A gamma probe's housing is in two plastic parts, and this piece joins them. Datum: its front face and the probe's axis.
- Front part: a flange 88 mm square with corners of 8 mm radius, and a 66 × 3 mm O-ring in a groove that reaches 37.2 mm from the axis. Four M3 screws at (±35.5, ±35.5) reach 6 mm into this piece.
- Rear part: M3 inserts at (±36, ±22), with metal flanges 2 mm high that bear on this piece's flat back. A foam gasket lies round them. These screws go in from the front before the front part is fitted.
- A detector 58 mm across passes through the middle.
- Below: a foot plate on two M3 screws at x = ±25, reaching 5 mm in.
- The probe hangs by a lug on each plastic part, 146 mm apart; bending here is up to 2 N m.
- It is hosed down after use, and opened for service. Yearly need: 30.

Ten screws meet here, and six of them need threads that survive service. So I mill the bulkhead from 6061 plate, 88 mm square and 11 mm thick. Its flat faces also suit the O-ring and the gasket.

The bending is light: 2 N m over 71 mm between upper and lower front screws is about 28 N, shared by two. Thread depth and sealing set the thickness instead.

The front part's threads are blind, 7 mm deep with drill run-out to 8.5 mm, so 2.5 mm of metal stays behind them and no water passes through.

The rear part's screws sink into 6 mm pockets, 5 mm deep, and their 3 mm heads stay clear of the flange. The pockets start 39 mm from the axis, about 2 mm outside the O-ring's groove.

The bore is 62 mm, with a small lead-in, and leaves 2 mm round the detector as it slides in. The foot's two threads enter from the lower edge, midway through the thickness.

CAD program (CadQuery, mm):

```python
"""Probe bulkhead. The probe's axis is y, its front points to -y and z is up; the front face lies at y = -56."""

import cadquery as cq

CLEAR = {3: 3.4, 4: 4.5, 5: 5.5}
PITCH = {3: 0.5, 4: 0.7, 5: 0.8, 8: 1.25}
LEAD = 0.5  # lead-in chamfer of seats and spigots
BULKHEAD_Y = (-56, -45)
SQUARE, SQUARE_R, NOSE_SCREW, BULKHEAD_BORE = 88, 8, 35.5, 62
BODY_SCREW = (36, 22)
PROBE_FOOT_SCREW = 25
FOOT_THREAD = 6.5
BODY_SCREW_SEAT = 5
NOSE_THREAD = 7


def corners(x, y):
    return [(x, y), (-x, y), (-x, -y), (x, -y)]


def tapped(body, d, points, depth):
    """A blind thread, drilled three pitches deeper."""
    return body.pushPoints(points).cboreHole(d - PITCH[d], d, depth, depth + 3 * PITCH[d])


BULKHEAD_MID = sum(BULKHEAD_Y) / 2

front, thick = BULKHEAD_Y[0], BULKHEAD_Y[1] - BULKHEAD_Y[0]
part = (
    cq.Workplane("XZ", origin=(0, front, 0))
    .rect(SQUARE, SQUARE)
    .extrude(-thick)
    .edges("|Y")
    .fillet(SQUARE_R)
    .pushPoints([(0, 0)])
    .cskHole(BULKHEAD_BORE, BULKHEAD_BORE + 2 * LEAD, 90)
    .pushPoints(corners(*BODY_SCREW))
    .cboreHole(CLEAR[3], 6, BODY_SCREW_SEAT)
)
# blind, so that no water passes the seals
part = tapped(part, 3, corners(NOSE_SCREW, NOSE_SCREW), NOSE_THREAD)

underside = cq.Plane(origin=(0, BULKHEAD_MID, -SQUARE / 2), xDir=(1, 0, 0), normal=(0, 0, -1))
part = tapped(
    part.copyWorkplane(cq.Workplane(underside)),
    3,
    [(s * PROBE_FOOT_SCREW, 0) for s in (1, -1)],
    FOOT_THREAD,
)

result = part
```
